We need the bottom half of the housing for a table-top wrist exerciser, 150 a year. Datum: the output shaft's axis, table at z = 0, x forward.

- Upper shell: nose radius 38 about the axis, flat tail at x = -121 with 24 mm corners. The joint is at z = 23. Its inside is recessed to 1.1 mm from the outer face, up to z = 25.5. At the tail a tongue 6.75 mm wide reaches down to z = 17.5, onto the cable's neck.
- Its four posts end at z = 17 with M3 inserts, at (28.5, ±9) and (-111, ±15).
- Steel chassis plate: underside at z = 11, 6 mm thick, ending at x = -106, with clearance holes at the front posts.
- Sensor board under the plate, x = -28 to 19: screw heads down to z = 3.9.
- Cable at the tail: 7 mm square neck at y = 0, z = 14, for a 2.5 mm wall. Its cores run forward to a plug at (-88, -15).
- Rubber feet, 10 x 1.5 mm, set as wide as possible.

It carries the machine and 100 N of leaning, and is wiped with disinfectant.

The shell has to carry a steel chassis, close against its partner and stand wide. At 150 a year I print it in PA12, open side up, which gives posts and wells without draft or a tool.

Walls are 2.5 mm, as the cable's neck asks. The floor's inside is at z = 3.5, just under the sensor's screw heads. The plate lies on two 2 mm cross ribs and the two front posts, all topped at z = 11. The rear posts rise to 17, because the plate ends before them. Screw heads sit in 6.2 mm wells, 6 mm up from the table.

A 1.1 mm lip stands up inside the joint with 0.25 mm of play at its side. Upward it has 0.5 mm, as it ends at z = 25 and the upper shell's recess at z = 25.5. If it filled the recess, a print that comes out a little tall would rest on the lip and keep the posts from closing. The tail has an open notch, so the finished cable is laid in and not threaded. The rear rib is cut 18 mm wide for its cores.

Six round pads fill out the rounded bottom edge. They let the feet sit 5.5 mm in from the outline, farther out than the flat floor would.

The part in build123d (millimetres):

```python
"""Lower shell."""

import functools
from build123d import *

CLEAR = {2.5: 2.7, 3: 3.4, 4: 4.5, 5: 5.5}
WELL_BOSS_D = 9
WELL_D = 6.2
NOSE_R, TAIL_X, TAIL_R, WALL = 38, -121, 24, 2.5
BOTTOM_Z, SEAM_Z, TOP_Z = 1, 23, 45
BOTTOM_R, TOP_R = 6, 5
SEAM_GAP, LIP_H, LIP_PLAY = 0.6, 2, 0.25  # the upper shell's recess is 2.5 high, so that the posts close before the lip touches
FRONT_BOSSES = [(28.5, 9), (28.5, -9)]
REAR_BOSSES = [(-111, 15), (-111, -15)]
SHELL_SCREW_Z, RIB_XS, RIB_T = 6, (-50, -98), 2
RIB_NOTCH_Y, RIB_NOTCH_W = -11, 18  # the cable's cores pass the rear rib here
FOOT_D, FOOT_H, FOOT_IN = 10, 1.5, 5.5  # on pads under the housing's rounded edge, as far out as they go
FEET = [(NOSE_R - FOOT_IN, 0), (TAIL_X + FOOT_IN, 0), *((x, side * (NOSE_R - FOOT_IN)) for x in (0, TAIL_X + TAIL_R) for side in (1, -1))]
CABLE_Z = 14
RELIEF_NECK = 7
PLATE_T = 6
LOWER_Z = 11
DECK_Z = LOWER_Z + PLATE_T


def slab(z0, z1):
    """All that lies between two heights."""
    return Solid.make_box(600, 600, z1 - z0, Plane((-300, -300, z0)))


def cable_notch(y, z, top, play):
    """What lies above the level z in a wall at x = 0, as wide as the strain relief's neck: the notch of one shell, and the tongue of the other."""
    return Solid.make_box(3 * WALL, RELIEF_NECK + play, top - z, Plane((-WALL, y - (RELIEF_NECK + play) / 2, z)))


LOW = (Align.CENTER, Align.CENTER, Align.MIN)
HIGH = (Align.CENTER, Align.CENTER, Align.MAX)
FLIP = Rot(180, 0, 0)


def housing_plan(inset):
    with BuildSketch() as plan:
        Rectangle(-TAIL_X - inset, 2 * (NOSE_R - inset), align=(Align.MAX, Align.CENTER))
        fillet(plan.vertices().group_by(Axis.X)[0], TAIL_R - inset)
        Circle(NOSE_R - inset)
    return plan.sketch


@functools.cache
def housing_body(inset):
    with BuildPart() as body:
        extrude(Plane.XY.offset(BOTTOM_Z + inset) * housing_plan(inset), TOP_Z - BOTTOM_Z - 2 * inset)
        fillet(body.edges().group_by(Axis.Z)[-1], TOP_R - inset)
        fillet(body.edges().group_by(Axis.Z)[0], BOTTOM_R - inset)
    return body.part


with BuildPart() as shell:
    add(housing_body(0) & slab(0, SEAM_Z - SEAM_GAP / 2))
    add(housing_body(WALL / 2 + LIP_PLAY / 2) & slab(SEAM_Z - 1, SEAM_Z + LIP_H))
    with Locations(*[(x, y, FOOT_H) for x, y in FEET]):
        Cylinder(FOOT_D / 2, BOTTOM_R, align=LOW)
    add(housing_body(WALL), mode=Mode.SUBTRACT)
    for x in RIB_XS:  # the chassis lies on these
        add(housing_body(WALL / 2) & Solid.make_box(RIB_T, 2 * NOSE_R, LOWER_Z, Plane((x - RIB_T / 2, -NOSE_R, 0))))
    with Locations((RIB_XS[-1], RIB_NOTCH_Y, BOTTOM_Z + WALL)):
        Box(RIB_T, RIB_NOTCH_W, LOWER_Z, align=LOW, mode=Mode.SUBTRACT)
    for places, top in ((FRONT_BOSSES, LOWER_Z), (REAR_BOSSES, DECK_Z)):
        with Locations(*[(x, y, top) for x, y in places]):
            Cylinder(WELL_BOSS_D / 2, top - BOTTOM_Z - WALL / 2, align=HIGH)
    with Locations(*[Pos(x, y, 0) * FLIP for x, y in FRONT_BOSSES + REAR_BOSSES]):
        CounterBoreHole(CLEAR[3] / 2, WELL_D / 2, SHELL_SCREW_Z, DECK_Z)
    with Locations(*FEET):
        Cylinder(FOOT_D / 2 + LIP_PLAY, FOOT_H, align=LOW, mode=Mode.SUBTRACT)
    add(Pos(TAIL_X, 0, 0) * cable_notch(0, CABLE_Z - RELIEF_NECK / 2, TOP_Z, LIP_PLAY), mode=Mode.SUBTRACT)

result = shell.part
```
